This deck covers the sump of a chemical drum cabinet round a loose grating and carries the cabinet's walls, at most about 83 kg; the drum itself stands on the grating. Measured from the centre line, the cabinet's front face and the plant floor, it rests at 64 mm on the plinth and on 12 mm ribs at 0, 160 and 320 to each side, reaches out to walls 1010 mm apart outside with 38 mm front corner radii, and meets the back wall at 648. The grating, 638 x 538 x 12 mm, lies on the same ribs from 71 to 609 behind the front, flush with the deck; an overflow of 57 mm bore in the back wall, 80 right and 62 high, must stay open, acid or peroxide spilled beside the grating must reach the sump, and 40 decks are needed a year.

Since the grating and its ribs carry the drum, the deck only has to bear the walls and close the sump's edges. Routed 12 mm polypropylene sheet does that, matches the grating's thickness, stands spills and welds to plinth, ribs and walls.

The opening of 640 x 540 mm leaves 1 mm round the grating, so it lifts out. Its sides lie over the middle of the outermost ribs, which gives the deck's edge 6 mm of support there.

A strip 185 mm wide remains at each side. Two 30 mm holes in each let spills through to the sump.

The overflow's bore spans heights of 33.5 to 90.5 mm, and the deck lies at 64 to 76, right across it. A notch 93 mm wide and 30 mm deep in the rear edge keeps the way open. Only 8 mm of deck is left between notch and opening, which will do because the grating rests on the ribs and not on that strip.

CAD program (CadQuery, mm):

```python
"""Drum deck. The origin is the middle of its outline, level with its top: 324 mm behind the cabinet's front face and 76 mm above the plant floor."""

import cadquery as cq

WALL = 12
CORNER = 38  # outside radius of the cabinet's front corners
GUTTER = 30  # width of the sump's gutter along the back wall; the notch is as deep
CAB_W = 1010
CAB_D = 660
CAB_IN = CAB_D - WALL
RIB_PITCH = 160
RIB_X = [RIB_PITCH * k for k in range(-2, 3)]
GRATING = (RIB_X[0], RIB_X[-1], 70, 610)  # the middle of the deck lifts out, so that the sump can be wiped
DECK_HOLE, DECK_HOLES = 30, [(side * 410, y) for side in (-1, 1) for y in (340, 560)]
OVERFLOW = (RIB_PITCH / 2, 62)
OVERFLOW_D = 63
DOOR_R = 12


def mid(panel):
    return (panel[0] + panel[1]) / 2, (panel[2] + panel[3]) / 2


def span(panel):
    return panel[1] - panel[0], panel[3] - panel[2]


def block(across, up, at, radius):
    """A plate under z = 0 with round corners."""
    return (
        cq.Workplane("XY", origin=(*at, 0))
        .rect(across, up)
        .extrude(-WALL)
        .edges("|Z")
        .fillet(radius)
    )


grating = block(*span(GRATING), mid(GRATING), DOOR_R)
notch = block(OVERFLOW_D + GUTTER, 2 * GUTTER, (OVERFLOW[0], CAB_IN), DOOR_R)  # clear of the overflow

# A level plate with round front corners, drawn in the places on the machine and then centred.
result = (
    cq.Workplane("XY", origin=(0, CAB_IN / 2, 0))
    .rect(CAB_W, CAB_IN)
    .extrude(-WALL)
    .edges("|Z and <Y")
    .fillet(CORNER)
    .cut(grating)
    .cut(notch)
    .faces(">Z")
    .workplane(origin=(0, 0, 0))
    .pushPoints(DECK_HOLES)
    .hole(DECK_HOLE)
    .translate((0, -CAB_IN / 2, 0))
)
```
